Inside an inverter's battery terminal, 74 A must pass from a stud's collar to a copper bar without the clamping force going through plastic. Taking the collar's flat face, 16 mm across, as z = 0, the M8 stud runs inward through a moulded floor 3 thick with a 12.2 bore, a 1.2 panel and a 4 mm bush, on which lies a disc spring, 25 across with a 12.2 bore, that must be held at a height of 1.2 to press the mouldings together with about 480 N. The bar, 25 wide with an 8.5 × 10.5 slot, must lie at z = 14.4 under an 18 mm conical washer and a nut tightened to 6 kN; two go into each of 3,000 units a year.

Two forces meet here: 6 kN for the current joint and 480 N for the plastic. A flanged tube keeps them apart. Its end bears on the collar, and only the force of the disc spring, under the flange, reaches the mouldings.

The length up to the flange sets the spring: 3 + 1.2 + 4 + 1.2 = 9.4 mm. The flange adds 5 mm to reach the bar's seat. At 22 mm across it covers the bar's slot and the washer, and it is thick enough to carry the clamp from an 18 mm washer into a 12 mm tube.

The tube is 12 mm outside and 8.2 inside, a section of 60 mm²: 74 / 60 = 1.2 A/mm². A 0.3 mm chamfer in the bore's end clears the radius at the stud's collar. That leaves 52 mm² of contact. The disc spring takes 480 N of the nut's 6,000, so the tube's end bears on the collar with 5,520 N, at 5,520 / 52 = 106 MPa.

It is turned from C360 bar, parted, then faced on the flange and tinned for a lasting contact.

CAD program (CadQuery, mm):

```python
"""Stud sleeve."""

import cadquery as cq

PANEL_T = 1.2
BODY_FLOOR = 3
BUSH_T = 4
DISC_SPRING_ROOM = 1.2
SLEEVE_D, SLEEVE_BORE, SLEEVE_FLANGE, SLEEVE_FLANGE_T, SLEEVE_CHAMFER = 12, 8.2, 22, 5, 0.3
SLEEVE_L = BODY_FLOOR + PANEL_T + BUSH_T + DISC_SPRING_ROOM

sleeve = (
    cq.Workplane("XY")
    .circle(SLEEVE_D / 2)
    .extrude(SLEEVE_L)
    .faces(">Z")
    .workplane()
    .circle(SLEEVE_FLANGE / 2)
    .extrude(SLEEVE_FLANGE_T)
    .faces(">Z")
    .workplane()
    .hole(SLEEVE_BORE)
    .faces("<Z")
    .edges(cq.selectors.RadiusNthSelector(0))
    .chamfer(SLEEVE_CHAMFER)  # clears the radius at the collar
)

result = sleeve
```
